1,000 a year. This pad hangs under a steel door and presses one half of a chip package onto its contacts; an identical pad on the opposite door presses the other half. Mm from the package's centre, y towards the hinge, depths below the door.

- Door: 1 thick, with 1.2 holes countersunk to 1.8 on top at (±11, 2.6), (±17.3, 2.6), (±17.3, 7.5) and (±17.3, 14.4), and at (0, 14.4) and (±6, 14.4). Nothing may stand above it.
- Package: 25 x 24, lying in a nest 25.2 x 24.2 whose walls rise 0.5 above it. Its top lies at depth 3.7 when free, and the pad must reach 0.85 further.
- Load: up to 65 N, none on the middle 15 mm square.
- A thermal pedestal, 14 square, passes down the centre.
- The doors meet at y = 0.
- It must insulate, at 125 °C.

The pad must reach 3.7 + 0.85 = 4.55 mm below the door, but only round the package's rim. I mould it in PPS-GF40, which insulates and stays stiff when hot: a base 1.5 mm thick with a rib below.

The rib is 3 mm wide and follows the rim on three sides. Its outer faces lie 0.4 mm inside the nest's walls, so it can enter without touching them. Its inner faces stay more than 1 mm outside the forbidden square. With the lower edges rounded to 0.3 mm, about 70 mm² bears on the substrate, so 65 N makes 0.9 MPa.

The base is cut away for the pedestal, leaving 14.8 x 15.8 mm between the two pads. Eleven pegs enter the door. Eight are heat-staked flush into the countersinks, which needs no screws and leaves nothing on top; the middle three along the rear only locate.

The part in CadQuery (millimetres):

```python
"""Pusher pad."""

import math

import cadquery as cq

DRAFT = 0.5
SIDES = (1, -1)


def row(count, pitch):
    return [round((i - (count - 1) / 2) * pitch, 3) for i in range(count)]


PACKAGE = (25, 24)
SUBSTRATE_T = 1
GUIDE_T = 3
DECK_Z = 3 * GUIDE_T
FLOAT_T = 1.5
FLOAT_TRAVEL = 0.8
FLOAT_Z = DECK_Z + FLOAT_TRAVEL
SEAT_Z = FLOAT_Z + FLOAT_T
PLATE_Z = 16
SEAM = 0.3
SHEET_T = 1
WINDOW = (14.8, 15.8)
PEGS = [(s * x, y) for s in SIDES for x, y in ((11, 2.6), (17.3, 2.6), (17.3, 7.5), (17.3, 14.4))]
LOCATORS = [(x, PEGS[-1][1]) for x in row(3, 6)]
PEG_HOLE, PEG_D, PEG_HEAD, PEG_L = 1.2, 1.1, 1.8, 1.4
PAD_X, PAD_Y, PAD_T, PAD_RIB, RIB_START, RIB_R = 19.2, 16, 1.5, 3, 5, 0.3
PRESS = 0.85  # play and flex take about 0.5 of it and the contacts the rest, so that the nest stays off its stop
PAD_H = PLATE_Z - (SEAT_Z + SUBSTRATE_T - PRESS)


def arch(x, start, end, inner_x, inner_end, inset=0):
    """Corners of a rectangle with a window open towards -y, all sides drawn in by inset."""
    x, start, end = x - inset, start + inset, end - inset
    inner_x, inner_end = inner_x + inset, inner_end + inset
    return [
        (-x, start),
        (-inner_x, start),
        (-inner_x, inner_end),
        (inner_x, inner_end),
        (inner_x, start),
        (x, start),
        (x, end),
        (-x, end),
    ]


def drafted(z, depth, taper, *sizes):
    """An arch that hangs down from z and narrows by the taper."""
    inset = depth * math.tan(math.radians(taper))
    return (
        cq.Workplane("XY", origin=(0, 0, z))
        .polyline(arch(*sizes))
        .close()
        .workplane(offset=-depth)
        .polyline(arch(*sizes, inset=inset))
        .close()
        .loft(ruled=True)
    )


staked = True

rim_x, rim_y = PACKAGE[0] / 2 - 0.3, PACKAGE[1] / 2 - 0.3
pad = drafted(0, PAD_T, DRAFT, PAD_X, SEAM, PAD_Y, WINDOW[0] / 2, WINDOW[1] / 2)
# the rib presses the substrate's rim, clear of the die
rib = drafted(-PAD_T, PAD_H - PAD_T, 1, rim_x, RIB_START, rim_y, rim_x - PAD_RIB, rim_y - PAD_RIB)
pad = pad.union(rib).faces("<Z").edges().fillet(RIB_R)

pad = pad.union(cq.Workplane("XY").pushPoints(LOCATORS).circle(PEG_D / 2).extrude(SHEET_T))
if staked:  # the pegs are melted flush into the plate's countersinks
    peg = (
        cq.Workplane("XZ")
        .polyline(
            [
                (0, 0),
                (PEG_HOLE / 2, 0),
                (PEG_HOLE / 2, SHEET_T - (PEG_HEAD - PEG_HOLE) / 2),
                (PEG_HEAD / 2, SHEET_T),
                (0, SHEET_T),
            ]
        )
        .close()
        .revolve(360, (0, 0, 0), (0, 1, 0))
    )
else:
    peg = cq.Workplane("XY").circle(PEG_D / 2).extrude(PEG_L)
for x, y in PEGS:
    pad = pad.union(peg.translate((x, y, 0)))

result = pad
```
